Four contacts of a stacked SFP connector need an insulating carrier, 0.8 thick, that stands beside nine others in a housing. Volume: 1.5 million a year.

Millimetres: x from the cage's rear, z from its roof.
- Contacts: 0.25 thick, in the mid-plane. Tails at x 2.15, 4.65, 7.15 and 9.65; upright runs at x 2.78, 5.28, 7.78 and 10.28; beams at z 5.25, 7.25, 17.75 and 19.75, free from x 12.0. Beams need 1.45 clear either side of z 6.25 and 18.75.
- The longest and shortest carry signals that need 100 ohm pairs.
- Housing, entered from behind: back x 0.3, front wall x 13.7 to 14.55, roof z 2.4 falling 0.5° rearwards. A rib fills x 13.3 to 13.7 down to z 4.3. The wall has a window, z 11.5 to 12.92.
- Board: z 25.25.

It must lock by itself, and must not fit the places of the alternate carriers, which have no rib at the roof but one at the board. Each tail is pressed in with about 15 N.

Insert moulding in PPS-GF40 round the lead frame fixes all four tails in one shot, and the resin flows into thin sections. The mould simply opens and shuts, as every feature runs straight through the 0.8.

The front edge is stepped back 0.45 at the roof, where the rib is, and left full at the board, where the other places have theirs. A hook reaches through the window and snaps behind the wall with a 0.35 barb. Bending 6.8 out from its root, 0.8 thick, it strains by 3 x 0.8 x 0.35 / (2 x 6.8²) = 0.9%.

Plastic would pull the fast pairs well below 100 ohm, so four air windows, 1.5 wide, bare the longest and shortest runs. Bridges of 0.8 support the longest, and 2.0 of plastic anchors its beam. Round holes of 1.1 are left by mould pins that steady the two middle contacts.

The roof edge follows the housing's draft, so the pressing force spreads along it. The face stops 0.05 off the board.

The part in CadQuery (millimetres):

```python
"""Wafer A. Moulded round four contacts. The first pattern is stepped back at the roof, the second at the board: neither fits the other's places."""

from math import radians, sin, tan
import cadquery as cq

T = 0.25
PLAY = 0.05
HEIGHT = 25.0
PORT_H = 8.95
MIDDLE = HEIGHT / 2
BOARD = HEIGHT + T                      # the housing seats on the host board here
DECK_Z = T + PORT_H
DRAFT = 0.5
CARD_ZS = (DECK_Z - 2.95, HEIGHT - DECK_Z + 2.95)  # cards of SFP modules that float in mid-port
BACK, FRONT, POCKET_X = T + PLAY, 14.55, 13.7
POCKET_Z = 2.4
PITCH = 0.8
WAFER_X, WAFER_STEP, WAFER_STEP_Z = 1.45, 0.45, 23.0
WAFER_BACK, FIT = BACK + 0.15, 0.02     # room for the gate's scar; play of a wafer at each face that locates it
HOOK_X, HOOK_END, HOOK_H, HOOK_GAP, BARB = 7.8, 15.9, 0.8, 0.8, 0.35
BEAM_X, BEAM_ROOM = 12.0, 3.4           # the beams are free from here on
PINCH_D, PINCH_ZS = 1.1, (9.5, 15.5, 21.9)  # left by the mould's pins that steady the contacts
AIR_W, AIR_R, BRIDGE, ANCHOR = 1.5, 0.25, 0.8, 2.0
CONTACT_T, RUN_W, RUN_R = 0.25, 0.8, 1.3
SWERVE_ZS = (24.0, 22.9)                # neighbours run side by side, and part here for their staggered holes
BEAM_W, BEAM_Z = 0.7, 1.0
TAIL_X, TAIL_PITCH = 2.15, 1.25         # eight staggered rows, for plated holes of 0.6
TAIL = [(RUN_W / 2, -0.7, 0.2), (0.28, -0.45, 0.2), (0.28, 0)]  # as far as the board


def rounded(outline):
    """The closed wire of an outline in XZ, its corners given as x, z and perhaps a radius."""
    points, corners = [cq.Vector(*corner[:2]) for corner in outline], []
    for i, (point, (_, _, *radius)) in enumerate(zip(points, outline)):
        if radius:
            back, on = ((other - point).normalized() for other in (points[i - 1], points[(i + 1) % len(points)]))
            half, r = back.getAngle(on) / 2, radius[0]
            corners.append([point + back * (r / tan(half)), point + (back + on).normalized() * (r / sin(half) - r), point + on * (r / tan(half))])
        else:
            corners.append([point])
    wire = cq.Workplane("XZ").moveTo(corners[0][-1].x, corners[0][-1].y)
    for corner in corners[1:] + corners[:1]:
        wire = wire.lineTo(corner[0].x, corner[0].y)
        if len(corner) == 3:
            wire = wire.threePointArc(corner[1], corner[2])
    return wire.close()


def moved(outline, du=0, dv=0, su=1):
    """An outline, mirrored by su and then shifted."""
    return [(du + su * u, dv + v, *radius) for u, v, *radius in outline]


def box(u0, u1, v0, v1, *radius):
    return [(u0, v0, *radius), (u1, v0, *radius), (u1, v1, *radius), (u0, v1, *radius)]


def step(z, width, x, to, radius=0.1):
    """A notch in an edge that runs along z at x."""
    return [(level, z + side * width / 2, radius) for side, level in ((-1, x), (-1, to), (1, to), (1, x))]


def contact_place(pattern, row):
    """The x of a contact's tail and of its run, its card's z, and the side of the card that its beam lies on."""
    return TAIL_X + TAIL_PITCH * (2 * row + pattern), TAIL_X + TAIL_PITCH * (2 * row + 0.5), CARD_ZS[row // 2], (-1, 1)[row % 2]


def contact_edges(pattern, row):
    """The two edges of a contact, each from the board to the pocket."""
    x, run, card, side = contact_place(pattern, row)
    edges = []
    for s in (-1, 1):
        swerve = [(u + s * RUN_W / 2, z, 0.5) for u, z in zip((x, run), SWERVE_ZS)]
        level = card + side * BEAM_Z + s * BEAM_W / 2
        knee = (run + s * RUN_W / 2, level, RUN_R - s * RUN_W / 2)
        edges.append([*moved(TAIL, x, BOARD, su=s)[::-1], *swerve, knee, (POCKET_X, level)])
    return edges


def make_contact(pattern, row):
    back, front = contact_edges(pattern, row)
    return rounded(back + front[::-1]).extrude(CONTACT_T / 2, both=True)


def air_windows(pattern):
    """Along the longest and the shortest run, which meet the modules' top pads and so carry the high-speed pairs."""
    (_, rear, far, _), (_, front, near, _) = contact_place(pattern, 0), contact_place(pattern, 3)
    half, level, end = AIR_W / 2, far - BEAM_Z, SWERVE_ZS[1]
    upright = [(rear, level - half, MIDDLE - BRIDGE / 2), (rear, MIDDLE + BRIDGE / 2, end), (front, near + BEAM_ROOM / 2, end)]
    return [*[box(x - half, x + half, z0, z1, AIR_R) for x, z0, z1 in upright],
            box(rear + half + BRIDGE, BEAM_X - ANCHOR, level - half, level + half, AIR_R)]


pattern = 0

face, stepped = BOARD - PLAY, POCKET_X - WAFER_STEP
upper, lower = (step(z, BEAM_ROOM, POCKET_X, BEAM_X, 0.2) for z in CARD_ZS)
if pattern:
    lower += [(POCKET_X, WAFER_STEP_Z), (stepped, WAFER_STEP_Z), (stepped, face)]
else:
    upper[0] = (stepped, *upper[0][1:])
    lower += [(POCKET_X, face)]
roof = [(x, POCKET_Z - (POCKET_X - x) * tan(radians(DRAFT)), 0.3) for x in (WAFER_BACK, upper[0][0])]
near, far = HOOK_H / 2, HOOK_H / 2 + HOOK_GAP
hook = [(POCKET_X, -far, 0.2), (HOOK_X, -far, 0.35), (HOOK_X, -near, 0.35), (HOOK_END, -near, 0.2), (HOOK_END, near - 0.25, 0.2),
        (FRONT + 0.3, near + BARB), (FRONT + FIT, near + BARB), (FRONT + FIT, near),
        (HOOK_X, near, 0.35), (HOOK_X, far, 0.35), (POCKET_X, far, 0.2)]
places = [contact_place(pattern, row) for row in (1, 2)]

wafer = rounded([*roof, *upper, *moved(hook, dv=MIDDLE), *lower,
                 (WAFER_X, face), (WAFER_X, WAFER_STEP_Z, 0.3), (WAFER_BACK, WAFER_STEP_Z, 0.3)]).extrude(PITCH / 2, both=True)
wafer = wafer.cut(
    cq.Workplane("XZ")
    .pushPoints([(run, z) for _, run, card, _ in places for z in PINCH_ZS if z > card])
    .circle(PINCH_D / 2)
    .extrude(PITCH, both=True)
)
for window in air_windows(pattern):
    wafer = wafer.cut(rounded(window).extrude(PITCH, both=True))
for row in range(4):
    wafer = wafer.cut(make_contact(pattern, row))

result = wafer
```
